Stones, sand and rubbish drop from a 261 mm inlet in the roof of a dredging robot's spoil chamber, centred 260 aft of the front wall. Design the plate that sends them aft. The chamber is 555 wide between its walls and 812 high. The plate's foot rests on an upright plate 775 aft of the front wall and 85 above the floor, and its upper end meets the front wall. Two 40 mm square tubes cross beneath it, at thirds of its length.

Below it lies a cylinder that needs 150 of height above the floor, as far as 560 aft of the wall. That space is open to the water outside, while the chamber is under up to 0.45 bar of suction, so the plate is pressed from below and must close tightly at all its edges. Stones are up to 74 mm. One per robot, 12 a year.

The slope comes first. At 45° the plate would meet the front wall 860 above the floor, higher than the roof. At 35° it ends at 628, still steep enough to send stones aft, and it leaves about 360 of free height under the middle of the inlet. The cylinder below has ample room.

That makes a plain rectangle of 946 x 555, laser-cut, with no holes or bends, so that all four edges can be welded tight.

Suction sets the thickness. Between supports 315 apart, 0.045 N/mm² bends a strip with 0.045 × 315² / 12 = 372 Nmm per mm of width. In 5 mm plate that is 89 MPa, well within S235, and the rest is margin for falling stones and wear. Mild steel welds to the chamber's walls and can be patched when it has worn.

The model, in FreeCAD:

```python
"""Ramp, drawn flat and centred on the origin. RAMP_X and BIN_FRONT are places along the robot, counted from 20 aft of the front wall."""

import math
import FreeCAD as App
import Part
from FreeCAD import Vector

RIB = 40
SKIN = 4
BAY, TAIL_BAY = 500, 260
HOOPS = [k * BAY for k in range(5)] + [4 * BAY + TAIL_BAY]
BIN_WIDTH = 1610
BIN_FRONT = HOOPS[0] - RIB / 2
BULKHEAD_Y, BULKHEAD_T = 240, 6  # spoil chamber on its right, machinery bay on its left
CHAMBER_WIDTH = BIN_WIDTH / 2 - SKIN - BULKHEAD_Y - BULKHEAD_T
RAMP_X = 755
RAMP_SLOPE = 35
RAMP_T = 5


def panel(length, width, thickness):
    """A rectangular plate."""
    return Part.makeBox(length, width, thickness, Vector(-length / 2, -width / 2, -thickness / 2))


RAMP_LENGTH = (RAMP_X - BIN_FRONT) / math.cos(math.radians(RAMP_SLOPE))

result = panel(RAMP_LENGTH, CHAMBER_WIDTH, RAMP_T)
Part.show(result)
```
